- Closes a sheet metal box that protects a circuit board inside a farm robot's housing.
- The box is open at the top and measures 240 x 150 mm outside. Heights count from its underside: the rim is at 78.
- Each 150 mm end has an M4 thread in its middle, 66 up.
- A foam frame, 6 mm thick, lies between rim and lid and should be squeezed to 4.
- Dust and splashes come from above; cables leave through a long side, with the top of their entry plate at 55.
- It comes off for service with one hex key.
- Need: 30 a year.

A shallow pan that slips over the box sheds splashes outside the rim, which a flat plate would not. It is laser cut and folded from 2 mm 5052 aluminium, stiff enough to press evenly on foam and free of rust without paint. At its four upper corners the bends stop short of each other and leave a hole about 5 mm wide over the box's rim, where splashes would get in. Each hole is filled with neutral-cure silicone sealant, which doesn't attack aluminium; tape on the inside keeps it flush there until it has set, so that the lid still slips over the box.

Outside it measures 245 x 155 mm, so there is 0.5 mm of play on each side of the box. Folding scatters the widths of box and lid by about 0.3 mm each, so with only 0.2 mm on each side a wide box and a narrow lid would jam by 0.2 mm. With 0.5 mm they still have 0.4 mm to spare, both sides together. Its inner face stands at 82, 4 mm above the rim, which gives the foam its squeeze. The walls reach down to 58. They overlap the box by 20 mm and end 3 mm above the cable entry plate.

One 4.5 mm hole in each end meets the M4 thread at 66. The screws pull sideways, so they can't crush the foam; the fitter presses the lid down until the holes line up.

The model, in build123d:

```python
"""Control lid."""

import math
from build123d import *

CLEARANCE = {3: 3.4, 4: 4.5, 5: 5.5, 6: 6.6, 8: 9, 10: 11, 12: 13.5}
BOX = (240, 150, 78)
BOX_T = 2
X, Y, Z, ORIGIN = Vector(1, 0, 0), Vector(0, 1, 0), Vector(0, 0, 1), Vector(0, 0, 0)
ADD, CUT = Mode.ADD, Mode.SUBTRACT
STANDING = (Align.CENTER, Align.CENTER, Align.MIN)


def facing(at, way, across=None):
    """The plane through at that looks along way."""
    way = Vector(way).normalized()
    across = Vector(across) if across is not None else Y if abs(way.X) > 0.9 else X
    return Plane(Vector(at), x_dir=(across - way * across.dot(way)).normalized(), z_dir=way)


def outline(corners):
    """A sketch through corners (u, v); a third number rounds that corner."""
    points, path = [Vector(*c[:2]) for c in corners], []
    for k, (p, c) in enumerate(zip(points, corners)):
        back, on = ((q - p).normalized() for q in (points[k - 1], points[(k + 1) % len(points)]))
        r, half = c[2] if len(c) > 2 else 0, math.radians(back.get_angle(on) / 2)
        path.append((p + back * (r / math.tan(half)), p + (back + on).normalized() * (r / math.sin(half) - r), p + on * (r / math.tan(half))) if r else (p,))
    with BuildSketch() as sketch:
        with BuildLine():
            for corner, following in zip(path, path[1:] + path[:1]):
                if len(corner) == 3:
                    ThreePointArc(*corner)
                Line(corner[-1], following[0])
        make_face()
    return sketch.sketch


def bosses(spots, way, d, length, mode=ADD):
    with Locations(*[facing(spot, way).location for spot in spots]):
        Cylinder(d / 2, length, align=STANDING, mode=mode)


def holes(spots, way, d, depth):
    bosses(spots, way, d, depth, CUT)


def normal_of(face):
    return sum(((a - face[0]).cross(b - face[0]) for a, b in zip(face[1:], face[2:])), ORIGIN).normalized()


def edges_of(face):
    """Each edge of a flat face: its ends, and the way out of the face."""
    normal = normal_of(face)
    return [(a, b, (b - a).cross(normal).normalized()) for a, b in zip(face, face[1:] + face[:1])]


def common_edge(one, other):
    for i, (a, b, _) in enumerate(edges_of(one)):
        along = (b - a).normalized()
        for j, (c, d, _) in enumerate(edges_of(other)):
            ends = sorted((p - a).dot(along) for p in (c, d))
            if all((p - a).cross(along).length < 0.01 for p in (c, d)) and min(ends[1], (b - a).length) - max(ends[0], 0) > 1:
                return i, j


def set_back(face, backs):
    """For each edge of a face, its ends once every edge has moved in by its amount."""
    edges = edges_of(face)

    def corner(k, side):
        (_, p, m), (_, _, n), a, b = edges[k - 1], edges[k % len(edges)], backs[k - 1], backs[k % len(edges)]
        c = m.dot(n)
        return p - m * (a, b)[side] if c > 0.999 else p - (m * (a - b * c) + n * (b - a * c)) / (1 - c * c)
    return [(corner(k, 1), corner(k + 1, 0)) for k in range(len(edges))]


def sheet(t, inward, *faces, r=None, meets=()):
    """A folded sheet of thickness t from the corners (x, y, z, radius) of its faces; the metal lies inward of the first.
    Each further face is a flange on an edge of an earlier one, with a bend of inside radius r.
    Other edges that two faces share, or share with the faces in meets, are set back for a corner weld."""
    r, radii = r or t, [[c[3] if len(tuple(c)) > 3 else 0 for c in map(tuple, f)] for f in faces]
    faces, meets = ([[Vector(*tuple(c)[:3]) for c in f] for f in group] for group in (faces, meets))
    backs, bends = [[0] * len(f) for f in faces], []
    metal = [normal_of(faces[0]) * math.copysign(1, normal_of(faces[0]).dot(inward))]
    for k, face in enumerate(faces):
        for j, other in enumerate(faces[:k] + meets):
            if pair := common_edge(other, face):
                out, on = edges_of(other)[pair[0]][2], -edges_of(face)[pair[1]][2]
                angle = out.get_angle(on)
                lean = math.tan(math.radians(angle / 2))
                if len(metal) == k:
                    axis, outside = out.cross(on).normalized(), on.dot(metal[j]) > 0
                    metal.append(metal[j].rotate(Axis(ORIGIN, axis), angle))
                    backs[j][pair[0]] = backs[k][pair[1]] = (r + t * outside) * lean
                    bends.append((j, k, pair, axis, angle, r + t if outside else -r))
                elif j < k:
                    backs[j][pair[0]] = backs[k][pair[1]] = t * lean + 0.15
                else:
                    backs[k][pair[1]] = t * lean + 0.02
    rims, solids = [set_back(f, b) for f, b in zip(faces, backs)], []
    for rim, way, rounds in zip(rims, metal, radii):
        plane, corners = facing(rim[0][0], way, rim[0][1] - rim[0][0]), []
        for k, (a, b) in enumerate(rim):
            corners.append((*tuple(plane.to_local_coords(a))[:2], rounds[k]))
            if (b - rim[(k + 1) % len(rim)][0]).length > 0.01:
                corners.append(tuple(plane.to_local_coords(b))[:2])
        solids.append(Solid.extrude((plane * outline(corners)).face(), way * t))
    for j, k, (i, n), axis, angle, centre in bends:
        a, b = rims[j][i]
        along, ends = (b - a).normalized(), sorted((p - a).dot((b - a).normalized()) for p in rims[k][n])
        relief = [t / 2 * any(p == j and e[0] == (i + step) % len(rims[j]) or c == j and e[1] == (i + step) % len(rims[j]) for p, c, e, *_ in bends) for step in (-1, 1)]
        p, q = a + along * max(ends[0], relief[0]), a + along * min(ends[1], (b - a).length - relief[1])
        root = Face(Wire.make_polygon([p, q, q + metal[j] * t, p + metal[j] * t]))
        solids.append(Solid.revolve(root, angle, Axis(p + metal[j] * centre, axis)))
    add(solids[0].fuse(*solids[1:], tol=1e-4))


def at_z(z, corners):
    return [(c[0], c[1], z, *c[2:]) for c in corners]


def span(us, vs):
    return [(us[0], vs[0]), (us[1], vs[0]), (us[1], vs[1]), (us[0], vs[1])]


def pan(long, wide, floor, rim):
    corners = span((-long / 2, long / 2), (-wide / 2, wide / 2))
    walls = [[(*a, floor), (*b, floor), (*b, rim), (*a, rim)] for a, b in zip(corners, corners[1:] + corners[:1])]
    sheet(BOX_T, Z * (rim - floor), at_z(floor, corners), *walls)


LID_SCREW_Z = BOX[2] - 12
LID_GAP = 4
LID_PLAY = 0.5  # on each side of the box, for the scatter of two folded parts

long, wide = BOX[0] + 2 * (BOX_T + LID_PLAY), BOX[1] + 2 * (BOX_T + LID_PLAY)
with BuildPart() as part:
    pan(long, wide, BOX[2] + BOX_T + LID_GAP, BOX[2] - 20)  # the sealant in its upper corners isn't drawn
    holes([(-long / 2, 0, LID_SCREW_Z)], X, CLEARANCE[4], long)

result = part.part
```
